Design the rear closure of a forearm-worn motor unit. It carries the emergency stop, a status lamp and the supply cable, and comes off for access to the circuit board.

Datum: the arm's axis, x forward with 0 at the unit's front, y toward the thumb, z outward. The main cover has 2 mm walls and ends at x = -58. On top it has a notch 26.4 mm wide, open to the rear from x = -50.8. The unit's back slopes from x -53, z 79.5 down to x -72, z 47; beside the notch the main cover reaches 13.8 mm down that slope. Seen from behind, the main cover is a hump 44 mm wide between two side lobes, whose centre lines lean 38° to either side from the arm's axis. Their flat tops lie 60.5 mm from that axis. Their outer walls lie 6 mm outside the centre line on the thumb's side and 11 mm on the other, with top corners of 0.8 and 7 mm radius. M2 threads face rearward at y = ±31.1, z = 23.9. Below, the saddle has a 36 mm radius.

The stop switch has a 12 mm thread, a 14 mm flange and nut, and needs 23 mm of depth. The lamp is 3 mm. The cable's bush snaps into a hole of 8 mm with flats 7.3 mm apart, in a 1.6 mm panel.

Expect hard slaps on the button. Yearly need: 200.

The stop must be easy to hit, so it goes high on the sloping back, 11 mm below the top edge and on the centre line. There its body has the unit's depth behind it. Lamp and cable sit lower, 24 mm down, the lamp 12 mm toward the thumb and the cable 9.5 mm to the other side.

The part is a 2 mm shell printed in PA12, which gives the curved fit to the main cover without a mould. A tongue 26 mm wide fills the notch with 0.2 mm on each side, and keeps the switch's hole whole instead of splitting it at a seam.

The switch hole is 12.2 mm and the lamp's 3.1 mm. Around the bush the wall is thinned from inside to 1.6 mm, so that its snaps can close.

Ribs 1.2 mm thick reach 0.7 mm into the main cover's side lobes and line up the seam. Two M2 screws in 2.4 mm holes hold the part.

The model, in CadQuery:

```python
"""Tail cover."""

import math
import cadquery as cq

ARM_R = 31
WALL = 2
FOAM_T = 2
SADDLE_T = 3
SADDLE_TOP = ARM_R + FOAM_T + SADDLE_T
RAIL_R = 42.5
RAIL_FROM = 47
RAIL_TO = 57.7
RAIL_SCREW_ANGLE = 52.5
LOBE_L, LOBE_TILT, LOBE_TOP = 60, 38, 60.5
LOBES = {1: (6, 0.8), -1: (11, 7)}  # side: its outer wall from the lobe's axis, and that corner's radius
HUMP_W, HUMP_EDGE, HUMP_CORNER = 44, 6, 9
HUMP = [(0, 10), (0, 65), (-9, 72.5), (-42, 82.5), (-53, 79.5), (-72, 47), (-72, 10)]
HUMP_FACET, FACET_T = ((-6, -12.4, 65.7), 0.25, 0.39), 1.6  # a point of the facet on the far side, and its rise to the rear and across
TAIL_TONGUE = -51, 26, 60  # the tail cover's part of the hump: from x, width, from z
TAIL_SHOULDER = 14  # beside the tongue the seam runs square through the sloping wall, this far down the rear face
BUTTON_AT, BUSH_AT, LAMP_AT = (11, 0), (24, 9.5), (24, -12)  # down and across the rear face
M2_CLEAR = 2.4
BUTTON_HOLE, BUSH_HOLE, BUSH_FLATS, BUSH_PANEL, LAMP_D = 12.2, 8, 7.3, 1.6, 3


def polar(r, angle):
    """A point across the limb, its angle counted from Z toward Y."""
    return r * math.sin(math.radians(angle)), r * math.cos(math.radians(angle))


def rod_along_arm(r):
    return cq.Workplane("YZ", origin=(-90, 0, 0)).circle(r).extrude(100)


def rail(side):
    """Part of a tube along X, as thick as the end wall."""
    inner, middle = SADDLE_TOP - 1, (RAIL_FROM + RAIL_TO) / 2
    return (
        cq.Workplane("YZ", origin=(-LOBE_L, 0, 0))
        .moveTo(*polar(inner, side * RAIL_FROM))
        .lineTo(*polar(RAIL_R, side * RAIL_FROM))
        .threePointArc(polar(RAIL_R, side * middle), polar(RAIL_R, side * RAIL_TO))
        .lineTo(*polar(inner, side * RAIL_TO))
        .threePointArc(polar(inner, side * middle), polar(inner, side * RAIL_FROM))
        .close()
        .extrude(WALL)
    )


def lobe(side, inset, x0, x1):
    outer, corner = LOBES[side]
    box = (
        cq.Workplane()
        .box(x1 - x0, outer + 22 - inset, 35, centered=(False, True, False))
        .translate((x0, side * (outer - inset - 22) / 2, LOBE_TOP - inset - 35))
    )
    if corner > inset:
        box = box.edges(">Z and >Y" if side > 0 else ">Z and <Y").fillet(corner - inset)
    return box.rotate((0, 0, 0), (1, 0, 0), -side * LOBE_TILT)


def hump(inset):
    outline = cq.Workplane("XZ").polyline(HUMP).close()
    if inset:
        outline = outline.offset2D(-inset)
    crown = (
        outline.extrude(HUMP_W / 2 - inset, both=True)
        .edges("|Y").fillet(HUMP_CORNER - inset)
        .faces("|Y").edges().fillet(HUMP_EDGE - inset)
    )
    at, rear, across = HUMP_FACET
    above = (
        cq.Workplane(cq.Plane(origin=at, normal=(rear, -across, 1)))
        .workplane(offset=-min(inset, FACET_T))
        .rect(300, 300)
        .extrude(50)
    )
    return crown.cut(above)


SLOPE_X, SLOPE_Z = HUMP[5][0] - HUMP[4][0], HUMP[5][1] - HUMP[4][1]
REAR_FACE = cq.Plane(
    origin=(HUMP[4][0], 0, HUMP[4][1]),
    xDir=(SLOPE_X, 0, SLOPE_Z),
    normal=(SLOPE_Z, 0, -SLOPE_X),
)
SEAM_X = WALL - LOBE_L
TAIL_SCREWS = [polar((SADDLE_TOP + RAIL_R) / 2, side * RAIL_SCREW_ANGLE) for side in (1, -1)]


def tail_room():
    x, wide, z = TAIL_TONGUE
    rear = cq.Workplane().box(SEAM_X + 90, 120, 100, centered=(False, True, False)).translate((-90, 0, 0))
    shoulder = (
        cq.Workplane(REAR_FACE)
        .center(-30, 0)
        .box(30 + TAIL_SHOULDER, 140, 20, centered=(False, True, True))
    )
    tongue = cq.Workplane().box(x + 90, wide, 100 - z, centered=(False, True, False)).translate((-90, 0, z))
    return rear.cut(shoulder).union(tongue)


# Carries the stop button, the lamp and the cable
tail = hump(0)
for side in LOBES:
    tail = tail.union(lobe(side, 0, -LOBE_L, SEAM_X)).union(rail(side))
tail = tail.cut(hump(WALL)).cut(rod_along_arm(SADDLE_TOP)).intersect(tail_room())

for side in LOBES:  # laps into the lobes
    lap = (
        lobe(side, WALL + 0.2, SEAM_X - 0.5, SEAM_X + 0.7)
        .cut(lobe(side, WALL + 1.4, SEAM_X - 1, SEAM_X + 1))
        .cut(cq.Workplane().box(200, HUMP_W + 2, 200))
        .cut(rod_along_arm(RAIL_R + 0.3))
    )
    tail = tail.union(lap)

button = cq.Workplane(REAR_FACE).center(*BUTTON_AT).circle(BUTTON_HOLE / 2).extrude(3, both=True)
lamp = cq.Workplane(REAR_FACE).center(*LAMP_AT).circle(LAMP_D / 2 + 0.05).extrude(3, both=True)
bush = (
    cq.Workplane(REAR_FACE).center(*BUSH_AT).circle(BUSH_HOLE / 2).extrude(3, both=True)
    .intersect(cq.Workplane(REAR_FACE).center(*BUSH_AT).box(2 * BUSH_HOLE, BUSH_FLATS, 10))
)
bush_recess = (
    cq.Workplane(REAR_FACE)
    .workplane(offset=-BUSH_PANEL)
    .center(*BUSH_AT)
    .circle((BUSH_HOLE + 3) / 2)
    .extrude(BUSH_PANEL - 3)
)
screws = (
    cq.Workplane("YZ", origin=(-LOBE_L - 1, 0, 0))
    .pushPoints(TAIL_SCREWS)
    .circle(M2_CLEAR / 2)
    .extrude(WALL + 2)
)

result = tail.cut(button).cut(lamp).cut(bush).cut(bush_recess).cut(screws)
```
